The drain cap under a drone's spray tank must not drip, and the suction strainer should come away with the cap for rinsing. We need the seal that does both.

The cap screws on an M36 × 3 neck by hand. Inside, its flat seat is 32.8 mm across and 1.2 mm deep, below the thread. The neck's flat end, 20.5 mm in the bore and 34 outside, comes down on the seal. The strainer has a flange 24 mm across and 1.4 thick, which belongs between the seat and the neck's end.

The liquid is water-based pesticide at 0.03 bar. The cap comes off daily, sometimes in the dark, and nothing may fall out of it. 5,000 a year.

Pressure is tiny, so a flat face seal is enough. EPDM suits water-based sprays and recovers after daily squeezing.

The ring is 2 mm thick. It stands 0.8 mm out of its 1.2 mm seat, so the neck meets rubber before anything else. A tenth of a turn after contact squeezes it by 0.3 mm, or 15%. In common 60 Shore A rubber that takes 650 N or more on the ring's 444 mm², about 5.4 N m at the cap, which is too much for an easy turn of the hand. So the EPDM must be soft, 40 Shore A. The full 0.3 mm isn't needed either: an easy 2 N m presses with about 240 N, or 0.54 MPa, some 180 times the liquid's pressure.

Both diameters hold by a slight misfit, 0.6 mm. The outside is 33.4 mm in a 32.8 mm seat, so the ring stays in the cap when it is turned over. The bore is 23.4 mm, so the strainer's 24 mm flange is pushed in and comes off with the cap. At 1.4 mm the flange is thinner than the squeezed ring and can't hold the joint open.

It is a plain flat ring, moulded to ±0.2 mm. It could be cut from sheet on a steel-rule die, but such a die cuts rubber to about ±0.4 mm. The cap's seat and the strainer's flange are moulded too, and each can be off by another 0.2 mm. With a cut ring that could use up the whole 0.6 mm, and some rings would drop out of the cap or let the strainer fall. The moulded ring keeps at least 0.2 mm of misfit at each edge.

CAD program (FreeCAD, mm):

```python
"""Drain seal."""

import FreeCAD as App
import Part
from FreeCAD import Vector

DRAIN_D = 36
DRAIN_PITCH = 3
CAP_SEAL_T = 2
STRAINER_FLANGE = 24
MISFIT = 0.6  # on the diameter, in the cap's seat and round the strainer's flange; the ring is moulded to +-0.2


def minor(d, pitch):
    """The bore of a metric nut."""
    return round(d - 1.08 * pitch, 2)


d = minor(DRAIN_D, DRAIN_PITCH)
bore = STRAINER_FLANGE - MISFIT

seal = Part.makeCylinder((d + MISFIT) / 2, CAP_SEAL_T)
seal = seal.cut(Part.makeCylinder(bore / 2, CAP_SEAL_T))

result = seal
Part.show(result)
```
